This piece closes a pool cleaner's top cover from below and guides leaves from the suction tube to the bag; 20,000 a year, for chlorinated water and sun. In mm from the centre plane, rear axle (y rearward) and pool floor, the tube's bore ends at z 147 as an oval, 66.5 wide by 76.8 long, about (57, 50); the bag's opening is 206 wide, with its sill at z 153, in a 2.8 thick back wall leaning 20 degrees forward, its outer face at y 120 where z is 123; the cover's front opening, which the deck's nose fills, runs on either side from (0, -278) through (±38, -267), (±68, -241) and (±89, -208) to (±100, -178); and the cover's screw bosses end at (±50, -272, 141.5), (±114, -112, 183) and (±113, 55, 199). Body posts at (±88, 93) end at z 134 and pass on 113 N when the cleaner is lifted, while two floats, 22 thick with undersides at z 126, hang from points at x -74 and -34, y 44, and x 24 and 64, y -132.

Leaves need a smooth way, so the deck is a trough: flat in the middle at z 153, and curving up into side walls 206 mm apart. It is injection moulded in ASA, which stands sunlight, with a 2.8 mm wall. A collar with a slightly larger oval bore ends 0.6 mm above the suction tube, so the two never fight over height.

Six tabs meet the cover's bosses. The four at the sides carry the lift, so they widen from 10 mm at the screw to 24 mm at the root. The body's posts pull 38 mm behind the rear pair, and so press the front pair up against its bosses. With 205 mm from the front pair to the posts and 167 mm to the rear pair, the rear pair takes up to 113 N x 205 / 167 = 139 N, and each of its tabs sees 69 N x 7 mm / (21 x 2.4² / 6) = 24 MPa. That is about half of ASA's yield stress and more than it bears for long, so a lift test must confirm it.

Posts under the trough reach down to the body's posts. Those for the floats have a shoulder 22 mm above their ends, which sets the foam's height. A shallow recess near the nose takes a label.

The model, in build123d:

```python
"""Deck."""

import math
from build123d import *

WALL = 2.8  # shells
THIN = 2.4  # inner parts
DRAFT = 1.0
FINE_DRAFT = 0.6  # bores, ribs and the side walls
SEAM = 0.4  # between two shells
FAR = 400  # reach of a cut that goes through all
MID_WALL = WALL / 2
BOSS_D = 7.4  # for 3.5 thread-forming screws
PILOT_D = 2.8
CLEAR_D = 3.9
SCREW_FLOOR = 2.4  # under a screw's head in a post or tab
BACK_Y, BACK_Z = 120, 123  # foot of the back wall
BACK_LEAN = 20
MOUTH = [(0, -278), (38, -267), (68, -241), (89, -208), (100, -178), (104, -145), (105, -112), (103, -88), (97, -70), (84, -58), (55, -51), (0, -49)]
DECK_Z, DECK_HALF = 153, 103
TROUGH = [(30, DECK_Z), (68, 156), (89, 161.5), (99, 169.5), (DECK_HALF, 183)]
DECK_EDGE = [(-205, 160), (-178, 165.5), (-145, 176), (-112, 190), (-75, 204), (-45, 214), (-10, 219), (40, 215), (80, 201), (110, 180)]
DECK_NOTCH_W, DECK_NOTCH_Z = 12, 185.5  # in each wall, over its front tab
BADGE_Y = -213
BADGE_SIZE = (31, 34)
BADGE_DEPTH = 0.5
DECK_TABS = [(50, -272, 141.5), (114, -112, 183), (113, 55, 199)]  # screw seats on the +x side
TAB_W = 10
TAB_ROOT_W = 24
COLLAR_GAP = 0.6
TAIL_POSTS = [(-88, 93), (88, 93)]
END_POST_Z = 134
INTAKE = (57, -8)
LEAN = 30
RING_TOP_Z = 46
TUBE_TOP_Z = 147
OUTLET_D = 66.8
OUTLET = (INTAKE[0], INTAKE[1] + (TUBE_TOP_Z - RING_TOP_Z) * math.tan(math.radians(LEAN)))
FLOAT_SIZE = (84, 72, 22)
FLOATS = [(-54, 44), (44, -132)]
FLOAT_Z = 126
FLOAT_SCREW_X = 20


def tan(degrees):
    return math.tan(math.radians(degrees))


def moved_in(points, by):
    """The points of a line, each moved square to it, to the left of its run."""
    out = []
    for k, (x, y) in enumerate(points):
        (x0, y0), (x1, y1) = points[max(k - 1, 0)], points[min(k + 1, len(points) - 1)]
        run = math.hypot(x1 - x0, y1 - y0)
        out.append((x - by * (y1 - y0) / run, y + by * (x1 - x0) / run))
    return out


def outline(*runs):
    """A face from runs of points: a list is a smooth curve, a single point a corner."""
    runs = [run if isinstance(run, list) else [run] for run in runs]
    with BuildSketch() as sketch:
        with BuildLine():
            for run, following in zip(runs, runs[1:] + runs[:1]):
                if len(run) > 1:
                    Spline(*run)
                if math.dist(run[-1], following[0]) > 1e-6:
                    Line(run[-1], following[0])
        make_face()
    return sketch.sketch.face()


def prism(face, plane, start, end):
    """The face, drawn on the plane, from start to end along the plane's normal."""
    return Solid.extrude(plane.offset(start) * face, plane.z_dir * (end - start))


def across(face, start=-FAR, end=FAR):
    """A side view (y, z), run along x."""
    return prism(face, Plane.YZ, start, end)


def along(face, start=-FAR, end=FAR):
    """A front view (x, z), run along y."""
    return prism(face, Plane.XZ, -end, -start)


def slab(x=(-FAR, FAR), y=(-FAR, FAR), z=(-FAR, FAR)):
    return Solid.make_box(x[1] - x[0], y[1] - y[0], z[1] - z[0], Plane((x[0], y[0], z[0])))


def pin(at, d, start, end, draft=FINE_DRAFT, plane=Plane.XY):
    """A round boss or core pin along the plane's normal: d across at start, and narrower toward end by its draft."""
    base = Plane(plane.from_local_coords((*at, start)), x_dir=plane.x_dir, z_dir=plane.z_dir * math.copysign(1, end - start))
    length = abs(end - start)
    return Solid.make_cone(d / 2, d / 2 - length * tan(draft), length, base) if draft else Solid.make_cylinder(d / 2, length, base)


def back_y(z, inset=0.0):
    """The leaning back wall of the top cover."""
    return BACK_Y - (z - BACK_Z) * tan(BACK_LEAN) - inset / math.cos(math.radians(BACK_LEAN))


def ahead_of_back(inset=0.0):
    return across(outline((-FAR, 0), (back_y(0, inset), 0), (back_y(FAR, inset), FAR), (-FAR, FAR)))


def mouth(by=0.0):
    """The cover's front opening in plan, drawn in by so much."""
    half = moved_in([(-MOUTH[1][0], MOUTH[1][1]), *MOUTH, (-MOUTH[-2][0], MOUTH[-2][1])], by)[1:-1]
    edge = Edge.make_spline([Vector(*p) for p in half], tangents=[Vector(1, 0), Vector(-1, 0)])
    return Face(Wire([edge, edge.mirror(Plane.YZ)]))


def trough(depth=0.0, top=230):
    """The tunnel's floor and walls in front view, so far under the deck's upper face."""
    curve = [(x + depth * n[0], z - depth * n[1]) for (x, z), n in zip(TROUGH, [(0, 1), (0.15, 0.99), (0.42, 0.91), (0.82, 0.57), (1, 0)])]
    with BuildSketch() as section:
        with BuildLine():
            Spline(*curve, tangents=[(1, 0), (tan(DRAFT), 1)])
            Polyline(curve[-1], (curve[-1][0] + (top - curve[-1][1]) * tan(DRAFT), top), (0, top), (0, curve[0][1]), curve[0])
        make_face()
        mirror(about=Plane.YZ)
    return section.sketch.face()


def tapered(face, start, end, draft=FINE_DRAFT, plane=Plane.XY):
    """The face as it lies at start, run to end, and narrowed on the way by its draft."""
    return Solid.extrude_taper(plane.offset(start) * face, plane.z_dir * (end - start), draft)


def rounded(size, r, at=(0, 0), grow=0.0):
    with BuildSketch() as sketch:
        with Locations(at):
            RectangleRounded(size[0] + 2 * grow, size[1] + 2 * grow, r + grow)
    return sketch.sketch.face()


def mirrored(points):
    return [(side * p[0], *p[1:]) for p in points for side in (-1, 1)]


FLOAT_SCREWS = [(x + dx, y) for x, y in FLOATS for dx in (-FLOAT_SCREW_X, FLOAT_SCREW_X)]


def outlet(grow=0.0):
    """The suction tube's bore where a level face cuts it."""
    with BuildSketch() as oval:
        with Locations(OUTLET):
            Ellipse(OUTLET_D / 2 + grow, OUTLET_D / 2 / math.cos(math.radians(LEAN)) + grow)
    return oval.sketch.face()


def outlet_bore():
    return Solid.make_loft([(Pos(0, 0, z) * outlet(grow)).outer_wire() for z, grow in ((TUBE_TOP_Z - 1, 0), (DECK_Z + 19, 0.8))])


def deck_tabs():
    """For each tab of the deck: its outline, and the height of its top. Those at the sides carry the head when it is lifted."""
    tabs = []
    for x, y, z in mirrored(DECK_TABS):
        at_nose = y < DECK_EDGE[0][0]
        root = (x - math.copysign(10, x), y + 16) if at_nose else (math.copysign(DECK_HALF + 1.5, x), y)
        length, half = math.dist((x, y), root), (TAB_W if at_nose else TAB_ROOT_W) / 2
        with BuildSketch() as tab:
            with Locations((x, y)):
                Circle(TAB_W / 2)
                with Locations(Rot(0, 0, math.degrees(math.atan2(root[1] - y, root[0] - x)))):
                    Polygon((0, TAB_W / 2), (0, -TAB_W / 2), (length, -half), (length, half), align=None)
            if at_nose:
                add(mouth(SEAM + 2), mode=Mode.SUBTRACT)
        tabs.append((tab.sketch.face(), z))
    return tabs


nose_y = DECK_EDGE[0][0] + 10
with BuildPart() as deck:
    add(along(trough(WALL) - trough(0, 240), -300, 130))
    add(across(outline((-FAR, DECK_EDGE[0][1]), DECK_EDGE, (DECK_EDGE[-1][0], 100), (-FAR, 100))), mode=Mode.INTERSECT)
    add(slab(y=(-FAR, nose_y)) - prism(mouth(SEAM), Plane.XY, 100, 300), mode=Mode.SUBTRACT)
    add(ahead_of_back(WALL + SEAM), mode=Mode.INTERSECT)
    with BuildPart():
        # Collar of the suction tube, posts to the lower body and for the floats, legs of the nose tabs
        add(Solid.make_loft([(Pos(0, 0, z) * outlet(grow)).outer_wire()
            for z, grow in ((TUBE_TOP_Z + COLLAR_GAP, THIN), (DECK_Z + 17, THIN + 0.7))]))
        add([pin(at, BOSS_D, END_POST_Z, DECK_Z + 15, -FINE_DRAFT) for at in TAIL_POSTS])
        add([pin(at, BOSS_D - 0.6, FLOAT_Z, DECK_Z + 10, -FINE_DRAFT) for at in FLOAT_SCREWS])
        add([pin(at, BOSS_D + 2, FLOAT_Z + FLOAT_SIZE[2], DECK_Z + 10, -DRAFT) for at in FLOAT_SCREWS])
        edge = prism(mouth(SEAM) - mouth(SEAM + 2), Plane.XY, 130, DECK_Z + 10)
        add([prism(face, Plane.XY, z - 1, DECK_Z + 10) & edge for face, z in deck_tabs()[:2]])
        add(along(trough(MID_WALL)), mode=Mode.SUBTRACT)
    add([prism(face, Plane.XY, z - SCREW_FLOOR, z) for face, z in deck_tabs()])
    add([tapered(rounded((4 * WALL, DECK_NOTCH_W), 1, (side * DECK_HALF, DECK_TABS[1][1])), DECK_NOTCH_Z, DECK_NOTCH_Z + 10, -2 * DRAFT)
        for side in (-1, 1)], mode=Mode.SUBTRACT)
    add(outlet_bore(), mode=Mode.SUBTRACT)
    add(prism(outlet(1.8), Plane.XY, DECK_Z - 2, DECK_Z + 20) & along(trough(0.8)), mode=Mode.SUBTRACT)
    add(prism(rounded(BADGE_SIZE, 1.5, (0, BADGE_Y)), Plane.XY, DECK_Z - BADGE_DEPTH, DECK_Z + 1), mode=Mode.SUBTRACT)
    add([pin((x, y), CLEAR_D, z, z - SCREW_FLOOR, 0) for x, y, z in mirrored(DECK_TABS)], mode=Mode.SUBTRACT)
    pilots = [(at, END_POST_Z) for at in TAIL_POSTS] + [(at, FLOAT_Z) for at in FLOAT_SCREWS]
    add([pin(at, PILOT_D, z, DECK_Z + 10) - along(trough(WALL)) for at, z in pilots], mode=Mode.SUBTRACT)

result = deck.part
```
